A press-die slide must not lift off its guide when a stuck punch is pulled free, which can raise it with 3.6 kN, all on one side. Design the right-hand hold-down rail, 500 a year. Measure x from the base's front, y outwards from the centre line and z from the base's top. The slide's wing reaches y = 30 with its top at z = 11, and its neck above that reaches y = 22. Play over the wing should be about 0.04 mm. The base has M8 threads at x = 55, 95 and 135, all at y = 41.5; M10 die screws at x = 37 and 153 and a 10 mm dowel at x = 72 lie on the same line and must stay accessible. Stops limit the rail to x = 20 to 175, the base's side is at y = 50, and the slide's body passes at z = 21. Greasing is rare.

The wing slides under this rail, so I make the rail itself the bearing: phosphor bronze, milled in one piece, 151.5 mm long and 20 mm high. Its lip reaches in to y = 22.5, which covers 7.5 mm of the wing and clears the neck by 0.5 mm. The lip is 9 mm thick. Ten blind holes, 6 mm across, take graphite plugs in its underside.

The lip's underside stands 11.04 mm above the foot. That small play is hard to hold through several milled parts, so the foot is ground to suit each slide.

Three counterbored M8 screws hold the rail. The die screws pass through it too, with their heads in 12 mm deep recesses open to the outside. An 11 mm hole gives access to the dowel.

The model, in OpenSCAD:

```openscad
// Gib right, as seen from the front. x and z are the brief's; y is negative on this side.

$fn = 96;

CLEAR = [[5, 5.5], [6, 6.6], [8, 9], [10, 11], [12, 13.5]];
CBORE = [[5, 10], [6, 11], [8, 14], [10, 17]];
small_edge = 0.5;
base_l = 190;
base_w = 100;
base_h = 32;
hole_y = 41.5;
die_screw_x = [37, 153];  // two ISO 4762 M10 screws and one dowel of the lower die
dowel_x = 72;
gib_screw_x = [55, 95, 135];
gib_plug_d = 6;
plug_h = 4;
gib_x = 20.5;
gib_l = 151.5;
gib_h = 20;
gib_foot_y = 31;  // the foot is ground to suit each unit
gib_lip_y = 22.5;
lip_play = 0.04;
gib_cbore = 9;
die_cbore = 12;
gib_plug_x = [28 : 15 : 163];
gib_plug_y = 26.5;
wing_z = 43;
lip_z = wing_z + lip_play - base_h;  // underside of the gibs' lips, above their feet

side = -1;
eps = 0.01;

module chamfered_rect(l, w, c) {
    hull() {
        square([l - 2 * c, w], center = true);
        square([l, w - 2 * c], center = true);
    }
}

module chamfered_block(l, w, h, c) {
    hull() {
        translate([0, 0, c])
            linear_extrude(h - 2 * c)
                chamfered_rect(l, w, c);
        linear_extrude(h)
            offset(delta = -c)
                chamfered_rect(l, w, c);
    }
}

module through_hole(d) {
    translate([0, 0, -eps])
        cylinder(d = d, h = gib_h + 2 * eps);
}

module cbore(d, depth) {
    translate([0, 0, gib_h - depth])
        cylinder(d = d, h = depth + eps);
}

module gib() {
    difference() {
        translate([gib_x + gib_l / 2, side * (base_w / 2 + gib_lip_y) / 2, 0])
            chamfered_block(gib_l, base_w / 2 - gib_lip_y, gib_h, small_edge);

        translate([0, -gib_foot_y, -eps])
            cube([base_l, 2 * gib_foot_y, lip_z + eps]);

        for (x = die_screw_x)
            hull()
                for (y = [hole_y, base_w - hole_y])
                    translate([x, side * y, 0])
                        cbore(lookup(10, CBORE), die_cbore);

        for (x = concat(die_screw_x, [dowel_x]))
            translate([x, side * hole_y, 0])
                through_hole(lookup(10, CLEAR));

        for (x = gib_screw_x)
            translate([x, side * hole_y, 0]) {
                through_hole(lookup(8, CLEAR));
                cbore(lookup(8, CBORE), gib_cbore);
            }
    }
}

module plugs() {
    for (x = gib_plug_x)
        translate([x, side * gib_plug_y, lip_z - eps])
            cylinder(d = gib_plug_d, h = plug_h + eps);
}

difference() {
    gib();
    plugs();
}
```
